An inspection opening in a boat's foredeck needs a threaded seat for its screw-in cover. Datum: the seat's top face and axis, z up.
- Deck: ASA, 3.5 mm thick, flat round a 198 mm hole.
- Cover: aluminium, 208 mm across at the top. Its M180×2 thread lies from z −11 to −20.
- Seal: a 180 × 2 O-ring in the cover at z −4, on a groove root of 181 mm; the cover is 183.8 mm across there.
- The joint must stay tight when both parts warm by 40 °C.
- Hand-tightened with a face spanner; spray and sun.
- 80 a year.

ABS bonds well to an ASA deck and moves with it in the heat. At 80 a year the ring is turned from thick tube in two chuckings and painted.

A 3 mm flange, 222 mm across, covers the deck hole by 12 mm all round for the bond. The 195 mm spigot below it centres the ring with 1.5 mm to spare.

The seal bore is 184 mm. Over the 181 mm groove root that leaves 1.5 mm for a 2 mm cord, a squeeze of 25 %. Warmed by 40 °C, ABS outgrows aluminium by about 0.5 mm on this diameter, and some 13 % remains.

Below the seal a cone leads down to the M180×2 thread, from 10 to 20 mm deep. It has 7.5 mm of wall behind it. A chamfer at the mouth leads the O-ring in.

The model, in build123d:

```python
"""Bow ring."""

from functools import cache
from build123d import *

BOW_RING_D = 222
BOW_HOLE_D = 198
BOW_RING_T = 3
BOW_THREAD = 180
BOW_SEAL_D = 184
BOW_DEPTH = 20


def half_section(points):
    """The section of a round piece from (radius, z) points; a third value is a chamfer, or a fillet if negative."""
    with BuildSketch(Plane.XZ) as section:
        with BuildLine():
            Polyline([p[:2] for p in points], close=True)
        make_face()
        for r, z, size in (p for p in points if len(p) == 3):
            corner = section.vertices().sort_by_distance((r, z))[0]
            chamfer(corner, size) if size > 0 else fillet(corner, -size)
    return section.sketch


@cache
def make_bow_ring():
    spigot, seal, thread = BOW_HOLE_D / 2 - 1.5, BOW_SEAL_D / 2, BOW_THREAD / 2
    with BuildPart() as part:
        revolve(half_section([(seal, 0, 1), (BOW_RING_D / 2, 0, 1), (BOW_RING_D / 2, -BOW_RING_T), (spigot, -BOW_RING_T), (spigot, -BOW_DEPTH, 1),
                              (thread, -BOW_DEPTH), (thread, -10), (seal, -8)]))
    return part.part


result = make_bow_ring()
```
